At the front end of a sliding beam, a 200 mm square steel tube with 6 mm walls, this piece carries the plate from which a robot's telescopic arm hangs. Working moves put about 1.5 kN m of bending on the joint, and the mounting face must stand square to the rails under the beam. Measured from the tube's centre, an air receiver of 160 mm diameter, with its axis 2 mm high and feet reaching 94 mm to one side, must pass through from the front after welding. The shop needs 40 a year.

A welded flange of S235 suits the steel tube, and laser cutting gives its outline and window together.

The window is 188 x 172 mm. Its half height of 86 mm passes the receiver's top at 82 mm, and its half width of 94 mm just takes the feet. The receiver's other side has 14 mm to spare, so it can be held over while it goes in.

Six M10 screws stand 118 mm to either side, which leaves 10 mm between their heads and the tube for the weld. Their outer rows are 180 mm apart, so 1.5 kN m pulls 1,500 / 0.18 / 2 = 4.2 kN on each of two screws. Two 10 mm dowel holes, placed diagonally, fix the position.

The flange is 264 x 250 mm. It starts 15 mm thick and loses 0.5 mm when its face is ground square to the rail seats. The screw and dowel holes are drilled after that, and the dowel holes are reamed.

CAD program (CadQuery, mm):

```python
"""Nose flange. The tube's centre is the origin; Y points up, and Z from the welded face to the front."""

import cadquery as cq

WELD_STOCK = 0.5  # ground off the faces that set an axis, once their weldment is stress-relieved and straight
FLANGE_W, FLANGE_H, FLANGE_T, FLANGE_WINDOW, FLANGE_HOLES = 264, 250, 15 - WELD_STOCK, (188, 172), (236, 90)
THREADS = {3: (0.5, 5.5, 2.5, 3.4, 6.5), 4: (0.7, 7, 3, 4.5, 8), 5: (0.8, 8.5, 4, 5.5, 10), 6: (1, 10, 5, 6.6, 11), 8: (1.25, 13, 6, 9, 15),
           10: (1.5, 16, 8, 11, 18), 12: (1.75, 18, 10, 13.5, 20), 16: (2, 24, 14, 17.5, 26), 20: (2.5, 30, 17, 22, 33)}


def pair(distance, middle=0):
    return middle - distance / 2, middle + distance / 2


NOSE_DOWELS_AT = list(zip(pair(FLANGE_HOLES[0]), pair(FLANGE_HOLES[1])))
FLANGE_SCREWS = [(x, y) for x in pair(FLANGE_HOLES[0]) for y in (-FLANGE_HOLES[1], 0, FLANGE_HOLES[1])]

window = cq.Sketch().rect(*FLANGE_WINDOW).vertices().fillet(10)

flange = (
    cq.Workplane("XY")
    .box(FLANGE_W, FLANGE_H, FLANGE_T, centered=(True, True, False))
    .edges("|Z")
    .fillet(8)
    .faces(">Z")
    .workplane(origin=(0, 0, 0))
    .placeSketch(window)
    .cutThruAll()
    .faces(">Z")
    .workplane(origin=(0, 0, 0))
    .pushPoints(FLANGE_SCREWS)
    .hole(THREADS[10][3])
    .faces(">Z")
    .workplane(origin=(0, 0, 0))
    .pushPoints(NOSE_DOWELS_AT)
    .hole(10)
)

result = flange
```
